We need the outer body of a six-rotor survey drone. It houses packs and electronics, keeps rain out and holds six arm sockets.

Datum: body centre in the arms' plane, z up, nose at +x.
- Sockets: 73 mm in diameter, radial, at 30° and every 60° on, from radius 241 to a shoulder at 314.5.
- An aluminium frame inside reaches radius 230, and further out only in line with the sockets. It takes most of the arms' bending (60 N up at radius 750).
- A floor plate of up to 160 mm radius lies flat inside. Landing gear and payload bear on a flat underside at z = -90.
- The equipment deck, 374 mm across, goes in from above.
- The lid's gasket, radii 211 to 218, needs a flat seat at z = 60 and presses with 190 N. The lid centres by a ring of 413 mm bore.
- Two toggle latches, 15 mm wide, at nose and tail pull the lid down with 95 N each and need flat seats.

Yearly need: 200.

This is a closed bowl with six hollow branches, and only 200 are wanted a year. An injection mould would need six long side cores. Rotation moulding in PA6 makes the whole hollow shape in a simple tool, and the hatch and holes are cut afterwards.

The wall is 2 mm. That is enough for a skin, since the frame takes most of the arms' bending. The bowl is 496 mm across, clear of the frame, with a 90 mm bilge radius that runs into the flat belly.

Each stub is 78 mm outside and 74 inside. That leaves 0.5 mm round the socket for adhesive, because a rotation-moulded wall varies. A 10 mm blend spreads the load where stub meets bowl.

At the top, a flat flange at z = 60 seats the gasket. Inside it a neck of 410 mm diameter rises 7 mm, centres the lid's ring and keeps water from running in. The hatch is 398 mm, so the deck passes. Small flats at nose and tail seat the latches, and four 3 mm holes drain the belly.

CAD program (build123d, mm):

```python
"""Hull."""

import functools
import math
from build123d import *

AZIMUTHS = [30 + 60 * k for k in range(6)]
M3_CLEAR = 3.4
M4_CLEAR = 4.5
UP = (Align.CENTER, Align.CENTER, Align.MIN)
CORNERS = [(1, 1), (-1, 1), (-1, -1), (1, -1)]
HULL_R, HULL_WALL = 248, 2
HULL_DEPTH = 90  # also the radius of the bilge
SHOULDER_R, RIM_Z, RIM_EDGE = 120, 60, 3
NECK_R, NECK_Z, HATCH_R = 205, 67, 199
STUB_D, STUB_END, STUB_BLEND = 78, 314.5, 10
AERIAL_AZIMUTH = -15
AERIAL_SLOPE = 34
AERIAL_STUD = 6
BUTTON_AZIMUTHS = (165, 105)
BUTTON_D = 10
GLAND_AT = (-98, 0)
GLAND_D = 12
DRAIN_R, DRAIN_D = 115, 3  # drains in the lee of the belly, which are also the barometers' static ports
LID_R = 230.5
LID_Z = 61
LID_SKIRT = 4.5
LID_SLOPE = 45
LATCH_LEAN, LATCH_FLAT = 21.5, 0.8  # each lies on a flat of this depth
BAIL_PIVOT = (-4, 3.6)
BAIL_X = 14.1
BAIL_WIRE = 1.8
LATCH_HOLES, LATCH_HOLE_D = [(-6.5, 0), (-17, 0)], 2.7
LATCH_SETTING = 0.7  # the hull's holes are this much wider, to set the latch's pull
PANEL_POSTS = [(118, 24), (118, -24)]
CROSS_X, CROSS_ANGLES = (303, 339), [45, 135, 225, 315]  # in the stub, in the arm
SKID_Y = 322
LEG_X = 143
LEG_TOE = 4
SADDLE_Y = 70
SADDLE_SCREWS = 28
MOUNT_SCREWS = [(50 * i, 50 * j) for i, j in CORNERS]
BOARD_SCREW_R = 67
BOARD_SCREWS = [60, 120, 240, 300]
VIDEO_X = 91
VIDEO_SCREWS = [(0, 20), (0, -20)]
VIDEO_LEAD = ((5, 0), 8)


def polar(radius, angle, centre=(0, 0)):
    return (centre[0] + radius * math.cos(math.radians(angle)), centre[1] + radius * math.sin(math.radians(angle)))


def tan(angle):
    return math.tan(math.radians(angle))


FLIP = Rot(180, 0, 0)
LATCH_SEAT = polar(HULL_R - SHOULDER_R, LATCH_LEAN)[0] + SHOULDER_R - LATCH_FLAT  # from the hull's centre
LATCH_PLANE = Rot(0, 90 - LATCH_LEAN, 0) * Rot(0, 0, 180) * Pos(0, 0, LATCH_SEAT)
LID_EDGE = Pos(LID_R, 0, LID_Z + LID_SKIRT) * Rot(0, LID_SLOPE, 0) * Rot(0, 0, 180)
BAIL_OVER_EDGE = (LATCH_PLANE.inverse() * LID_EDGE * Pos(BAIL_WIRE / 2, 0, BAIL_PIVOT[1])).position
CATCH_PLACE = LID_EDGE * Pos((BAIL_OVER_EDGE.Z - BAIL_PIVOT[1]) / math.sin(math.radians(90 - LATCH_LEAN - LID_SLOPE)), 0, 0)
LATCH_PLACE = LATCH_PLANE * Pos((LATCH_PLANE.inverse() * CATCH_PLACE * Pos(BAIL_WIRE / 2, 0, BAIL_PIVOT[1])).position.X - BAIL_X, 0, 0)
ENDS = [Rot(0, 0, 0), Rot(0, 0, 180)]
AERIAL_PLACE = Rot(0, 0, AERIAL_AZIMUTH) * Pos(HULL_R - HULL_DEPTH, 0, 0) * Rot(0, 180 - AERIAL_SLOPE, 0) * Pos(0, 0, HULL_DEPTH)
BUTTON_PLACES = [Rot(0, 0, azimuth - AERIAL_AZIMUTH) * AERIAL_PLACE for azimuth in BUTTON_AZIMUTHS]
SADDLE_PLACES = [Pos((LEG_X - (SKID_Y - SADDLE_Y) * tan(LEG_TOE)) * i, SADDLE_Y * j, -HULL_DEPTH) * Rot(0, 0, -LEG_TOE * i * j) for i, j in CORNERS]
SADDLE_SPOTS = [tuple((place * Pos(side * SADDLE_SCREWS / 2, 0)).position)[:2] for place in SADDLE_PLACES for side in (-1, 1)]
BOARD_SPOTS = [polar(BOARD_SCREW_R, a) for a in BOARD_SCREWS]
VIDEO_SPOTS = [(VIDEO_X + x, y) for x, y in VIDEO_SCREWS]
FLOOR_HOLES = [(M4_CLEAR, MOUNT_SCREWS), (M3_CLEAR, BOARD_SPOTS + PANEL_POSTS + VIDEO_SPOTS), (VIDEO_LEAD[1], [(VIDEO_X + VIDEO_LEAD[0][0], 0)])]


def cross_places(x, diameter, angles=CROSS_ANGLES):
    """Where the cross screws of a coupling meet this diameter."""
    return [Pos(x, 0, 0) * Rot(angle - 90, 0, 0) * Pos(0, 0, diameter / 2) for angle in angles]


def drills(places, diameter, depth):
    """Holes that go in at these places, against their z."""
    return [place * Solid.make_cylinder(diameter / 2, depth + 1, Plane.XY.offset(-depth)) for place in places]


@functools.cache
def hull_body(wall, stub_end):
    """The closed shape of the hull, smaller all round by wall."""
    rim = RIM_Z - wall
    neck_foot, neck_top = (NECK_R - wall, rim), (NECK_R - wall - 0.3, NECK_Z - wall)
    with BuildPart() as body:
        with BuildSketch(Plane.XZ) as section:
            with BuildLine():
                bilge = CenterArc((HULL_R - HULL_DEPTH, 0), HULL_DEPTH - wall, -90, 90)
                shoulder = CenterArc((HULL_R - SHOULDER_R, 0), SHOULDER_R - wall, 0, math.degrees(math.asin(rim / (SHOULDER_R - wall))))
                Polyline(shoulder @ 1, neck_foot, neck_top, (0, NECK_Z - wall), (0, wall - HULL_DEPTH), bilge @ 0)
            make_face()
            for corner, radius in ((shoulder @ 1, RIM_EDGE - wall), (neck_top, RIM_EDGE - wall), (neck_foot, 1 + wall)):
                fillet(section.vertices().sort_by_distance(corner)[0], radius)
        revolve(axis=Axis.Z)
        with PolarLocations(NECK_R, 6, AZIMUTHS[0]):
            Cylinder(STUB_D / 2 - wall, stub_end - NECK_R, rotation=(0, 90, 0), align=UP)
        fillet(body.edges().filter_by(GeomType.BSPLINE), STUB_BLEND + wall)
        with Locations(*[end * LATCH_PLANE * Pos(0, 0, -wall) for end in ENDS]):
            Box(220, 70, 10, align=UP, mode=Mode.SUBTRACT)
    return body.part


def hull_holes():
    """Diameter and places of the hull's holes, from outside."""
    belly = lambda spots: [Pos(*spot, -HULL_DEPTH) * FLIP for spot in spots]
    return [
        (LATCH_HOLE_D + LATCH_SETTING, [end * LATCH_PLACE * Pos(*spot) for end in ENDS for spot in LATCH_HOLES]),
        (M3_CLEAR, [Rot(0, 0, a) * place for a in AZIMUTHS for place in cross_places(CROSS_X[0], STUB_D)]),
        *((d, belly(spots)) for d, spots in FLOOR_HOLES),
        (M3_CLEAR, belly(SADDLE_SPOTS)),
        (AERIAL_STUD + 0.5, [AERIAL_PLACE]),
        (BUTTON_D + 0.2, BUTTON_PLACES),
        (GLAND_D + 0.2, belly([GLAND_AT])),
        (DRAIN_D, belly([polar(DRAIN_R, a) for a in BOARD_SCREWS])),
    ]


with BuildPart() as hull:
    add(hull_body(0, STUB_END))
    add(hull_body(HULL_WALL, STUB_END + 1), mode=Mode.SUBTRACT)
    with Locations((0, 0, RIM_Z)):
        Cylinder(HATCH_R, 20, align=UP, mode=Mode.SUBTRACT)
    add([hole for d, places in hull_holes() for hole in drills(places, d, 2 * HULL_WALL)], mode=Mode.SUBTRACT)

result = hull.part
```
